An upright hollow mast of welded aluminium sheet carries the screen and push handle of an indoor robot. It needs a base that joins it to the steel frame and can be unscrewed.

Datum: the mast's front face and centre line, on the frame's top.

- Mast: 28 mm deep, 220 mm wide outside, 3 mm walls.
- The frame offers two rail tops, 40 mm wide, centred 110 mm either side, starting 6 mm behind the datum. Between them a steel pad runs from 28 to 106 mm.
- The pad has four M8 threads, 48 and 90 mm behind the datum and 70 mm either side.
- A cover surrounds the base: stay within 132 mm either side and 108 mm back.
- A flat row of leads, 4 x 105 mm, rises inside the mast.
- Load: 300 N either way at the handle, 521 mm above the frame.
- 100 a year.

The pull at the handle settles this part: 300 N x 521 mm = 156 N m, all of which passes through the plate between the mast and the screws behind it.

The mast is welded aluminium, so the base is too: a flat 5052 plate, laser cut. Welding softens this alloy to a yield of about 90 MPa. At 12 mm thick, the section through the front pair of holes, 242 mm wide, sees 27 MPa. At 6 mm it would see 107 MPa and bend.

The plate measures 112 x 260 mm. It reaches the outer edges of both rails, so the mast's side walls stand over steel. It also leaves 6 mm in front of the mast and 20 mm beside it for the welds. A slot of 16 x 120 mm inside the mast passes the leads. Four 9 mm holes take the screws.

The part in CadQuery (millimetres):

```python
"""Mast foot. The origin lies 356 mm behind the datum, on the centre line and the frame's top; the front is -x."""

import cadquery as cq

SIDES = (-1, 1)
CLEAR = {3: 3.4, 4: 4.5, 5: 5.5, 6: 6.6, 8: 9, 10: 11}  # ISO 273 medium
MAST_X = -356
MAST_D = 28
MAST_FOOT_T = 12
MAST_FOOT_W = 260
MAST_FOOT_X = (-362, -250)
MAST_WAY = (16, 120)
MAST_BOLTS = [(x, s * 70) for x in (-308, -266) for s in SIDES]


foot = (
    cq.Workplane("XY")
    .pushPoints([(sum(MAST_FOOT_X) / 2, 0)])
    .rect(MAST_FOOT_X[1] - MAST_FOOT_X[0], MAST_FOOT_W)
    .extrude(MAST_FOOT_T)
    .edges("|Z")
    .fillet(6)
)
bolt_holes = cq.Workplane("XY").pushPoints(MAST_BOLTS).circle(CLEAR[8] / 2).extrude(MAST_FOOT_T)
mast_way = (
    cq.Workplane("XY")
    .pushPoints([(MAST_X + MAST_D / 2, 0)])
    .slot2D(MAST_WAY[1], MAST_WAY[0], 90)
    .extrude(MAST_FOOT_T)
)

result = foot.cut(bolt_holes).cut(mast_way)
```
